Between a motor's rotor hub and a slim shaft we need a coupling without play, for 13.5 N m in both directions.

The hub's face has a recess 80 mm across and 2 mm deep, and the floor of this recess is the datum. It has eight M3 screws coming up on 37 mm radius, and a 3 mm dowel between two of them, 22.5° counter-clockwise from the first as seen from above.

The shaft has a 25 mm journal, 25 mm long from the datum up to a 28 mm shoulder. A 6 mm wide key, 16 mm long with round ends, stands 1.5 mm out of it in line with the first screw. A locknut below pulls the part against the shoulder.

Another drive hangs above and turns separately: outside a 40 mm circle only 9 mm of height is free above the datum. The place is dry and closed. Quantity: 250 a year.

Clamping does the work here: the locknut presses the hub on the shoulder, and the screws press the flange on the rotor. Key and dowel fix the angle and stand behind them. If the key had to carry everything, 13.5 / 0.0125 = 1,080 N on 1.5 × 10 mm would be 72 MPa, which 6061-T6 bears.

The flange is turned, so its 79.96 mm rim and 25.02 mm bore share an axis. It fits the 80 mm recess with 0.04 mm of play. It is 8 mm thick, 1 mm under the drive above, and its M3 threads go through. The hub is 36 mm across, 2 mm clear of the 40 mm circle, and 25 mm long to fill the journal.

The keyway is broached through the whole length and leaves 0.2 mm over the key, so the key doesn't push the flange off centre. The dowel hole is reamed at 3 mm.

CAD program (FreeCAD, mm):

```python
"""Shaft flange."""

import math
import FreeCAD as App
import Part
from FreeCAD import Vector

PLAY = 0.04  # of the rim in its recess, taken off the rim; the bore is widened by half of it
LEAD_IN = 0.5


def polar(radius, angle):
    return (radius * math.cos(math.radians(angle)), radius * math.sin(math.radians(angle)))


def ring_of(radius, count, start=0):
    return [polar(radius, start + 360 * k / count) for k in range(count)]


def chamfered(profile):
    """The corners (r, z) of a turned profile that is given as (diameter, z) or (diameter, z, chamfer)."""
    corners, points = [], [Vector(p[0] / 2, 0, p[1]) for p in profile]
    for k, p in enumerate(profile):
        here = points[k]
        corners += [here + (points[n % len(points)] - here).normalize() * p[2] for n in (k - 1, k + 1)] if len(p) > 2 else [here]
    return corners


def half_section(profile):
    corners = chamfered(profile)
    return Part.Face(Part.makePolygon(corners + [corners[0]]))


SHAFT_D, SHAFT_BORE = 80, 68  # the recess's width, and a second width that only serves to set the screws' radius
SHAFT_BOLT_R = (SHAFT_D + SHAFT_BORE) / 4
SHAFT_DOWEL_ANGLE = 22.5
JOURNAL_D = 25
JOURNAL_L = 25
KEY_W = 6
KEYWAY_DEPTH = 1.7
KEYWAY_TO = JOURNAL_D / 2 + KEYWAY_DEPTH
ADAPTER_T = 8
ADAPTER_HUB = 36
SHAFT_BOLT_AT, SHAFT_DOWEL_AT = ring_of(SHAFT_BOLT_R, 8), [polar(SHAFT_BOLT_R, SHAFT_DOWEL_ANGLE)]

keyway = Part.makeBox(KEYWAY_TO, KEY_W, JOURNAL_L, Vector(0, -KEY_W / 2, 0))

ADAPTER_PROFILE = [(JOURNAL_D + PLAY / 2, 0, LEAD_IN), (SHAFT_D - PLAY, 0, LEAD_IN), (SHAFT_D - PLAY, ADAPTER_T, LEAD_IN), (ADAPTER_HUB, ADAPTER_T), (ADAPTER_HUB, JOURNAL_L, LEAD_IN), (JOURNAL_D + PLAY / 2, JOURNAL_L, LEAD_IN)]
ADAPTER_THREADS = [Part.makeCylinder(3 / 2, ADAPTER_T, Vector(x, y, 0)) for x, y in SHAFT_BOLT_AT]
ADAPTER_DOWEL = [Part.makeCylinder(3 / 2, ADAPTER_T, Vector(x, y, 0)) for x, y in SHAFT_DOWEL_AT]

part = half_section(ADAPTER_PROFILE).revolve(Vector(0, 0, 0), Vector(0, 0, 1), 360)
part = part.cut(keyway)
part = part.cut(ADAPTER_THREADS + ADAPTER_DOWEL)

result = part
Part.show(result)
```
